The lowest plate of a wafer robot's linear track; everything else stands on it. x runs from the left end, y from the centre line, z from the underside.
- Levels on an uneven frame and bolts to its M8 threads: x 20, 400, 770; y ±137.
- A rail bed covers x 10 to 810, y ±106, at z 20. Its M6: x 50, 230, 410, 590, 770; y ±98.
- Through the bed: M8 at x 78, 742, y ±28.5; M6 at x 779, 803, y ±36; M4 at x 125, 405, 685, y -46.
- End faces x 0 and 810: M4 at y -112, 0, 114, z 11.
- Side faces y ±155: M5 at x 780, 796, z 10. Front only: M4 at x 110, 310, 510, 710, z 14.
- On top: M4 at x 55, 85, y -138; two earth lugs near x 140, y -131.
- Carries 1.2 kN; a crash pushes 5.3 kN lengthwise at one M8 pair.
- Light; 60 a year.

The neighbours set an outline of 810 x 310 and a height of 20 mm. What is left to choose is the material, the way it levels and where weight can go.

Aluminium 6061-T6 plate, milled from both sides and anodised, gives a flat seat for the bed and enough depth for threads in all four edges. A solid plate weighs 13.6 kg. Four pockets of 122 x 160, 14 mm deep, take out 2.9 kg. They lie under the bed, which closes them, and keep a 6 mm floor. The 18 mm ribs between them stand at 140 mm pitch, so the middle M4 thread at x 405 falls on solid metal; the outer two lie just beyond the pockets. Both M8 pairs that take the crash load are also outside the pockets, with the full 20 mm of thread.

Six M16 threads take hollow levelling screws, and the frame's M8 bolts pass through those. Each bolt then clamps where the plate is already supported. The earth lugs get pads sunk 0.5 mm, masked from anodising.

The part in build123d (millimetres):

```python
"""Base plate. x = 0 lies 330 mm from the left end; y = 0 is the centre line and z = 0 the underside."""

import math
from typing import NamedTuple
from build123d import *

PITCH = {3: 0.5, 4: 0.7, 5: 0.8, 6: 1, 8: 1.25, 12: 1.75, 16: 2}
TAP_DRILL = {3: 2.5, 4: 3.3, 5: 4.2, 6: 5, 8: 6.8, 12: 10.2, 16: 14}
DRILL_POINT = 140
POCKET_R, POCKET_FLOOR = 12, 6  # hidden pockets that lighten the thick plates
RIGHT = (1, 0, 0)
BACK = (0, 1, 0)
FRONT = (0, -1, 0)
UP = (0, 0, 1)
DOWN = (0, 0, -1)
CUT = Mode.SUBTRACT
ON = (Align.CENTER, Align.CENTER, Align.MIN)


class Screws(NamedTuple):
    """Like screws: where their heads bear, the way they point, and the grip up to the tapped face."""
    head: str
    d: int
    length: float
    way: tuple
    at: list
    grip: float

    def moved(self, *frames):
        way = (Location((0, 0, 0), frames[0].orientation) * Pos(self.way)).position
        return self._replace(way=tuple(way), at=[tuple((f * Pos(p)).position) for f in frames for p in self.at])

    def side(self, axis, s):
        """Those that lie toward s on an axis."""
        return self._replace(at=[p for p in self.at if p["xyz".index(axis)] * s > 0])

    def places(self, along=0):
        return [Location(Plane(Vector(p) + Vector(self.way) * along, z_dir=self.way)) for p in self.at]

    def threads(self, depth):
        return [{"male": False, "d": self.d, "pitch": PITCH[self.d], "from": tuple(a.position), "to": tuple(b.position)}
                for a, b in zip(self.places(self.grip), self.places(self.grip + depth))]


def pm(size):
    return -size, size


def grid(xs, ys, zs):
    xs, ys, zs = (v if isinstance(v, (tuple, list)) else [v] for v in (xs, ys, zs))
    return [(x, y, z) for x in xs for y in ys for z in zs]


def row(middle, pitch, count):
    return [middle + pitch * (k - (count - 1) / 2) for k in range(count)]


def around(middles, pitch):
    return [m + s for m in middles for s in pm(pitch / 2)]


class BallScrew(NamedTuple):
    """Catalogue sizes of a ball screw and its flanged nut."""
    d: float
    lead: float
    thread: float
    nut_d: float
    nut_l: float
    flange_d: float
    flange_t: float
    flats: float
    bolt_circle: float
    bolt: int
    angles: tuple
    journal: float
    journal_l: float
    drive: float
    drive_l: float
    tail: float
    sunk: float = 0


AXIS_H = 30  # screw axis above the mounting face
BRACKET_FOOT = 18
SHOULDER = -90  # the ball screw's shoulder
SUPPORT = dict(bore=12, length=24, width=74, height=AXIS_H, foot=23, boss=20, holes=57, screw=8)  # support units
TAIL_SUPPORT = dict(SUPPORT, bore=10, length=20)
BRACKET_SCREWS = Screws("Cap", 6, 30, FRONT, grid(pm(36), BRACKET_FOOT - AXIS_H, (-17, -41)), BRACKET_FOOT)
SUPPORT_SCREWS = Screws("Cap", 8, 35, FRONT, grid(pm(SUPPORT["holes"] / 2), SUPPORT["foot"] - AXIS_H, SHOULDER + SUPPORT["length"] / 2), SUPPORT["foot"])
EARTH_DEEP = 0.5
LUG_T = 1
LUG_L = 20
EARTH_SCREW = Screws("Cap", 5, 10, DOWN, [(0, 0, 2 * LUG_T)], 2 * LUG_T)


def earth_point(at, out, toward):
    """The floor of a pad in the face at 'at', with x along the lug."""
    return Location(Plane(at, x_dir=toward, z_dir=out)) * Pos(0, 0, -EARTH_DEEP)


BASE_X, BASE_Y, BASE_T = (-330, 480), 155, 20
TROUGH_Z = 25
TRACK_RAIL_X = 80
TRACK_DRIVE = Location(Plane((490, 0, TROUGH_Z + AXIS_H), x_dir=BACK, z_dir=RIGHT))
TRACK_SCREW = BallScrew(15, 10, 642, 34, 52, 57, 11, 34, 45, 5, (30, 150, 210, 330), 12, 36, 10, 15, 10, 5.5)  # the ball groove is left plain
BED_FLOOR = TROUGH_Z - BASE_T
JACKS = Screws("Jack", 16, 60, DOWN, grid((-310, 70, 440), pm(137), 60), 60 - BASE_T)  # hollow: the M8 bolts of the tool's frame pass through them
BASE_EARTHS = [earth_point((x, -131, BASE_T), UP, FRONT) for x in (-200, -178)]  # from the cabinet, and on to the column
DUCT_X = (-220, 370)
DUCT_Y = -46
DUCT_WALL = 2
DUCT_VENTS = row(sum(DUCT_X) / 2, 140, 5)
BASE_POCKET_Y, BASE_RIB = 80, 18  # under the bed: the pockets' half width, and the rib between two of them
TRAY_T = 1.5
STRIP_BAR_Y = (-120, 122)
SIDE_BLOCK_X = (440, 476)
SIDE_BLOCK_T = 16
BOARD_BRACKET_X = -260
BOARD_BRACKET_T = 2
BED_SCREWS = Screws("Cap", 6, 40, DOWN, grid(row(TRACK_RAIL_X, 180, 5), pm(98), 46), 46 - BASE_T)
TRACK_BRACKET_SCREWS = BRACKET_SCREWS._replace(length=35, grip=BRACKET_FOOT + BED_FLOOR).moved(TRACK_DRIVE)
TRACK_SUPPORT_SCREWS = SUPPORT_SCREWS._replace(length=40, grip=SUPPORT["foot"] + BED_FLOOR).moved(
    TRACK_DRIVE, TRACK_DRIVE * Pos(0, 0, -TRACK_SCREW.thread - (SUPPORT["length"] + TAIL_SUPPORT["length"]) / 2))
DUCT_SCREWS = Screws("Cap", 4, 16, DOWN, grid(DUCT_VENTS[::2], DUCT_Y, TROUGH_Z + DUCT_WALL), DUCT_WALL + BED_FLOOR)
TRAY_SCREWS = Screws("Button", 4, 10, BACK, grid(row(80, 200, 4), -BASE_Y - TRAY_T, 14), TRAY_T)
STRIP_SCREWS = [Screws("Button", 4, 10, (-s, 0, 0), grid(x + s * TRAY_T, (STRIP_BAR_Y[0] + 8, 0, STRIP_BAR_Y[1] - 8), 11), TRAY_T) for s, x in zip(pm(1), BASE_X)]
SIDE_BLOCK_SCREWS = [Screws("Cap", 5, 25, (0, -s, 0), grid(around([sum(SIDE_BLOCK_X) / 2], 16), s * (BASE_Y + SIDE_BLOCK_T), BASE_T / 2), SIDE_BLOCK_T) for s in pm(1)]
BOARD_BRACKET_SCREWS = Screws("Button", 4, 10, DOWN, grid(around([BOARD_BRACKET_X], 30), -138, BASE_T + BOARD_BRACKET_T), BOARD_BRACKET_T)


def slab(u, v, w, radius, plane=Plane.XY, mode=CUT):
    """A pocket, window or pad with round corners."""
    with BuildSketch(plane.offset(min(w)), mode=Mode.PRIVATE) as outline:
        with Locations((sum(u) / 2, sum(v) / 2)):
            RectangleRounded(abs(u[1] - u[0]), abs(v[1] - v[0]), radius)
    extrude(outline.sketch, abs(w[1] - w[0]), dir=plane.z_dir, mode=mode)


def holes(places, d, depth, point=False):
    with Locations(*places):
        Cylinder(d / 2, depth, align=ON, mode=CUT)
        if point:
            with Locations((0, 0, depth)):
                Cone(d / 2, 0, d / 2 / math.tan(math.radians(DRILL_POINT / 2)), align=ON, mode=CUT)


def tapped(*patterns, through=0):
    for p in patterns:
        depth = through or math.ceil(p.length - p.grip + 2 * PITCH[p.d])
        holes(p.places(p.grip), p.d, depth)
        if not through:
            holes(p.places(p.grip), TAP_DRILL[p.d], depth + 2 * PITCH[p.d], point=True)


def earth_pad(*points, through=0):
    for point in points:
        slab((-8, LUG_L + 2), pm(8), (0, EARTH_DEEP), 6.5, Plane(point))
        tapped(EARTH_SCREW.moved(point), through=through)


with BuildPart() as plate:
    slab(BASE_X, pm(BASE_Y), (0, BASE_T), 2, mode=Mode.ADD)
    for left, right in zip(DUCT_VENTS, DUCT_VENTS[1:]):
        slab((left + BASE_RIB / 2, right - BASE_RIB / 2), pm(BASE_POCKET_Y), (POCKET_FLOOR, BASE_T), POCKET_R)
    tapped(BED_SCREWS, TRACK_BRACKET_SCREWS, TRACK_SUPPORT_SCREWS, JACKS, through=BASE_T)
    tapped(DUCT_SCREWS, BOARD_BRACKET_SCREWS, TRAY_SCREWS, *STRIP_SCREWS, *SIDE_BLOCK_SCREWS)
    earth_pad(*BASE_EARTHS)

result = plate.part
```
